Design the plain board used for the front two thirds of a sideboard's wide shelf, and of the cupboard floor below it. Three boards of equal width are glued edge to edge; the rear one, notched round the back posts, is a separate job. Measured from the cupboard's centre line, the end ledges begin at 468 mm and the partition panels stand at 481 mm on both sides. From the back of the front frame to the back panel is 431 mm. As a floor, the front edge is also glued into a rebate in the front rail, which will be cut to suit the board's thickness. Each level carries 40 kg of plates and may sag 5 mm at most, even after years. The air swings from dry to damp with the seasons. Yearly need: 600.

Sag decides the thickness. The shelf spans 936 mm between its ledges, so the grain runs lengthwise. In teak 20 mm thick, with a stiffness of 10 000 MPa and a full shelf depth of 427.5 mm, 400 N bends it 5 x 400 x 936³ / (384 x 10 000 x 285 000) = 1.5 mm. Long loading may double that to 3 mm. At 15 mm thick it would be 3.6 mm at first and about 7 mm in time.

The length is 960 mm, which gives 12 mm of bearing on each ledge and about 1 mm free at each panel.

Three boards of 142.5 mm make up the 427.5 mm. Across the grain that moves 3.0 mm at 0.7%, and there are 3.5 mm or more to the back panel. A floor fixed at its front edge can therefore swell backward without touching.

The board needs no routing. It is planed, its edges are shot for gluing, and it is sawn to length.

The model, in CadQuery:

```python
"""Long board. For a shelf or a section of the floor, which are alike."""

import cadquery as cq

WIDTH = 2040
DEPTH = 520
OVERHANG = 20
POST = 46  # corner post's face
UPRIGHT = 36  # face of inner posts, dividers and back uprights
BACK_T = 36  # depth of the back frame
BOARD_T = 20
STRIPS = 3  # boards that are glued edge to edge into each wide panel
TENON_T = 10
SWELL = 3.5
CASE_W = WIDTH - 2 * OVERHANG
CASE_D = DEPTH - OVERHANG
LONG, CROSS = CASE_W - 2 * POST, CASE_D - POST - BACK_T  # rails between their shoulders
BAY = (LONG - 3 * UPRIGHT) / 4
PITCH = BAY + UPRIGHT
LONG_SHELF = 2 * (PITCH - TENON_T / 2 - 1)
NOTCH = (BACK_T - TENON_T) / 2  # the back posts stand so far in front of their panels
SHELF_W = CROSS + NOTCH - SWELL
length = LONG_SHELF

board = cq.Workplane("XY").box(length, round(2 * SHELF_W / STRIPS) / 2, BOARD_T)

result = board
```
